Hirers of a packing robot bolt their tools to this plate, often and not always gently. Behind it sits the arm's force sensor.

Requirements, with heights from the tool face toward the arm:

- The face follows ISO 9409-1-50-4-M6: Ø63 spigot, Ø31.5 recess, four M6 on Ø50 at 45°, 6 mm pin hole at 0°.
- The sensor's hub, Ø52, bears at height 16.5. It is held by four M4 × 16 through 11 mm on Ø42, the first at 20°, and located by two 4 mm dowels on the same circle at 160° and 340°.
- A fixed shell surrounds the plate from height 6.5 to 16.5 with a Ø64 bore. Dust and splashes must stay out, yet no rigid contact is allowed.
- The tool with its load weighs 10 kg; stops reach 136 N m.
- 4,000 pieces a year.

The M6 threads are the part that hirers will wear out, so I take 7075-T6 and give them 9 mm of full thread, one and a half diameters, with a lead-in at each mouth. The plate is turned, drilled and anodised.

It is a plain Ø63 disc, 16.5 mm thick, from tool face to sensor. The M6 drills go 12 mm in from the front and the M4 drills 9.1 mm from the back. Together that is more than the thickness, but the holes stand 25° apart, 10.7 mm between centres, and pass each other with metal between. All holes stay blind, so nothing leaks through to the sensor.

The gap to the shell is 0.5 mm. A groove at height 12, Ø60.8 at its root and 2.5 wide, takes a 2 mm O-ring. It has 1.6 mm to fill, a squeeze of a fifth. That closes the gap with soft rubber only. The sensor will feel a little of that rubber's drag.

The part in FreeCAD (millimetres):

```python
"""Tool plate."""

import math

import FreeCAD as App
import Part
from FreeCAD import Vector

PRESS = 0.02
LEAD_IN = 0.5
PITCH = {3: 0.5, 4: 0.7, 5: 0.8, 6: 1, 8: 1.25}
TOOL_SPIGOT, TOOL_RECESS, TOOL_RECESS_DEPTH, TOOL_CIRCLE, TOOL_THREAD, TOOL_PIN = 31.5, 15.75, 6.2, 25, (6, 9), 6  # ISO 9409-1-50-4-M6
SENSOR_AT = 16.5
SENSOR_HUB_SCREWS = (21, 4, 4, 16)
HUB_DOWEL = (4, 10, 5, 160)
TOOL_SEAL_AT = 12
TOOL_SEAL_GROOVE = (30.4, 2.5)
TOOL_PIN_AT = Vector(TOOL_CIRCLE, 0, 0)
DOWN = Vector(0, 0, -1)
UP = Vector(0, 0, 1)


def polar(radius, angle, z=0):
    return Vector(radius * math.cos(math.radians(angle)), radius * math.sin(math.radians(angle)), z)


def circle_of(radius, count, z=0, start=0):
    return [polar(radius, start + 360 * k / count, z) for k in range(count)]


def turned(corners):
    """The turned piece through (radius, height) corners."""
    points = [Vector(r, 0, z) for r, z in corners]
    return Part.Face(Part.makePolygon(points + points[:1])).revolve(Vector(0, 0, 0), UP, 360)


def tapped_hole(shape, point, direction, thread, depth):
    """A blind thread with its tap drill three pitches deeper, from the point along the direction."""
    shape = shape.cut(Part.makeCylinder(thread / 2, depth, point, direction))
    return shape.cut(Part.makeCylinder((thread - PITCH[thread]) / 2, depth + 3 * PITCH[thread], point, direction))


def plain_hole(shape, point, direction, diameter, depth):
    return shape.cut(Part.makeCylinder(diameter / 2, depth, point, direction))


def lead_in(shape, point, direction, diameter, size=LEAD_IN):
    return shape.cut(Part.makeCone(diameter / 2 + size, diameter / 2 - 0.1, size + 0.1, point, direction))


HUB_DOWELS = circle_of(SENSOR_HUB_SCREWS[0], 2, SENSOR_AT, HUB_DOWEL[3])


def tool_plate_section():
    root, width = TOOL_SEAL_GROOVE
    return [(0, TOOL_RECESS_DEPTH), (TOOL_RECESS, TOOL_RECESS_DEPTH),
            (TOOL_RECESS, LEAD_IN), (TOOL_RECESS + LEAD_IN, 0),
            (TOOL_SPIGOT - LEAD_IN, 0), (TOOL_SPIGOT, LEAD_IN),
            (TOOL_SPIGOT, TOOL_SEAL_AT - width / 2), (root, TOOL_SEAL_AT - width / 2),
            (root, TOOL_SEAL_AT + width / 2), (TOOL_SPIGOT, TOOL_SEAL_AT + width / 2),
            (TOOL_SPIGOT, SENSOR_AT - LEAD_IN), (TOOL_SPIGOT - LEAD_IN, SENSOR_AT),
            (0, SENSOR_AT)]


plate = turned(tool_plate_section())
for point in circle_of(TOOL_CIRCLE, 4, 0, 45):
    plate = tapped_hole(plate, point, UP, *TOOL_THREAD)
    plate = lead_in(plate, point, UP, TOOL_THREAD[0])
plate = plain_hole(plate, TOOL_PIN_AT, UP, TOOL_PIN, TOOL_RECESS_DEPTH)
plate = lead_in(plate, TOOL_PIN_AT, UP, TOOL_PIN)
for point in circle_of(*SENSOR_HUB_SCREWS[:2], SENSOR_AT, 20):
    plate = tapped_hole(plate, point, DOWN, SENSOR_HUB_SCREWS[2], 7)
for point in HUB_DOWELS:
    plate = plain_hole(plate, point, DOWN, HUB_DOWEL[0] - PRESS, HUB_DOWEL[2])

result = plate
Part.show(result)
```
